In each side of a powered skate an intermediate gear passes the drive from a pinion to a wheel gear, both module 3 with a 20 degree pressure angle. Taking its own axis as datum, the 36-tooth wheel gear, 30 mm wide, lies 93 mm to one side, and the 18-tooth pinion, 32 mm wide, 66 mm to the other, 9 degrees above the line; it turns at 32 rpm both ways on a needle bearing, 42 mm outside and 30 wide, with 9.6 kN on the teeth of each mesh at peak. Thrust spacers with 41.8 mm spigots, 1.8 mm long, enter its bore at both ends, between frame plates 39 mm apart. Grease is applied by hand, and 800 gears a year are wanted.

Both centre distances give the same answer: 26 teeth, a pitch diameter of 78 mm. The face is 30 mm wide, like the wheel gear.

An idler's teeth bend both ways in every turn. At peak that is 9,600 / (30 × 3 × 0.35), about 305 MPa at the root, and half of it at rated torque. I choose 16MnCr5, hobbed and then carburised for a hard flank on a tough core. The bearing's bore is ground last, to 41.98 mm, because hardening moves it.

From the tooth root to the bore there is 14 mm of metal, which keeps the rim stiff under the needles.

A 52 mm hub stands out 2 mm on each side and makes the bore 34 mm long. The bearing fills 30 mm of it. The 2 mm left at each end takes a spacer's spigot, which holds the grease in. The hub's faces run against the spacers and keep the teeth away from the plates.

The part in build123d (millimetres):

```python
"""Idler."""

import math
from build123d import *

IDLER_BEARING = (25, 42, 30)  # NA 6905 needle bearing: C0 59 kN against 19 kN at peak torque
GRIP = 0.02
MODULE, PRESSURE_ANGLE, BACKLASH = 3, 20, 0.1  # BACKLASH comes off each gear
IDLER_TEETH = 26
GEAR_W = 30
IDLER_HUB_D = 52
IDLER_HUB = 2


def sin(degrees):
    return math.sin(math.radians(degrees))


def cos(degrees):
    return math.cos(math.radians(degrees))


def outline(points, plane=Plane.XY):
    with BuildSketch(plane) as sketch:
        turn = sum(a[0] * b[1] - a[1] * b[0] for a, b in zip(points, [*points[1:], points[0]]))
        Polygon(*(points if turn > 0 else points[::-1]), align=None)
    return sketch.sketch


def corners(profile):
    """(r, z) points of a half section that is given as (diameter, z) or (diameter, z, chamfer)."""
    points, out = [Vector(p[0] / 2, p[1]) for p in profile], []
    for k, (p, here) in enumerate(zip(profile, points)):
        ends = [here + (points[n % len(points)] - here).normalized() * p[2] for n in (k - 1, k + 1)] if len(p) > 2 else [here]
        out += [(round(e.X, 4), round(e.Y, 4)) for e in ends]
    return out


def turned(profile, mode=Mode.ADD):
    revolve(outline(corners(profile), Plane.XZ), Axis.Z, mode=mode)


def teeth(count):
    """Involute spur gear with a tooth on +x."""
    pitch = MODULE * count / 2
    base, tip, root = pitch * cos(PRESSURE_ANGLE), pitch + MODULE, pitch - 1.25 * MODULE
    involute = lambda r: math.tan(math.acos(base / r)) - math.acos(base / r)
    half = lambda r: math.degrees((math.pi * MODULE / 2 - BACKLASH) / (2 * pitch) + involute(pitch) - involute(r))
    start = max(base, pitch - 0.8 * MODULE)
    flank = [(r, half(r)) for r in (start + (tip - start) * f for f in (0, 0.08, 0.3, 0.6, 1))]
    foot = [*((root + up, 180 / count - math.degrees(gap / root)) for up, gap in ((0, 0.6), (0.45, 1.3))), flank[0]]  # the fillet that the hob's tip leaves
    with BuildSketch() as sketch:
        with BuildLine():
            for k in range(count):
                at = lambda r, a: (r * cos(a + 360 * k / count), r * sin(a + 360 * k / count))
                for side in (-1, 1):
                    Spline(*(at(r, side * a) for r, a in flank))
                    ThreePointArc(*(at(r, side * a) for r, a in foot))
                ThreePointArc(at(tip, -half(tip)), at(tip, 0), at(tip, half(tip)))
                Line(at(*foot[0]), at(root, 360 / count - foot[0][1]))
        make_face()
    return sketch.sketch


def tip_d(count):
    return MODULE * (count + 2)


def blank(count, width, rest):
    """Half section of a gear's blank: its rim from z = 0 to width, and the rest of the way round."""
    return [(tip_d(count), 0, 1), (tip_d(count), width, 1), *rest]


IDLER_SEAT = IDLER_BEARING[1] - GRIP
IDLER_PROFILE = blank(IDLER_TEETH, GEAR_W, [(IDLER_HUB_D, GEAR_W), (IDLER_HUB_D, GEAR_W + IDLER_HUB, 0.5), (IDLER_SEAT, GEAR_W + IDLER_HUB, 0.5),
                                            (IDLER_SEAT, -IDLER_HUB, 0.5), (IDLER_HUB_D, -IDLER_HUB, 0.5), (IDLER_HUB_D, 0)])

with BuildPart() as part:
    turned(IDLER_PROFILE)
    extrude(teeth(IDLER_TEETH), GEAR_W + IDLER_HUB, dir=(0, 0, 1), both=True, mode=Mode.INTERSECT)

result = part.part
```
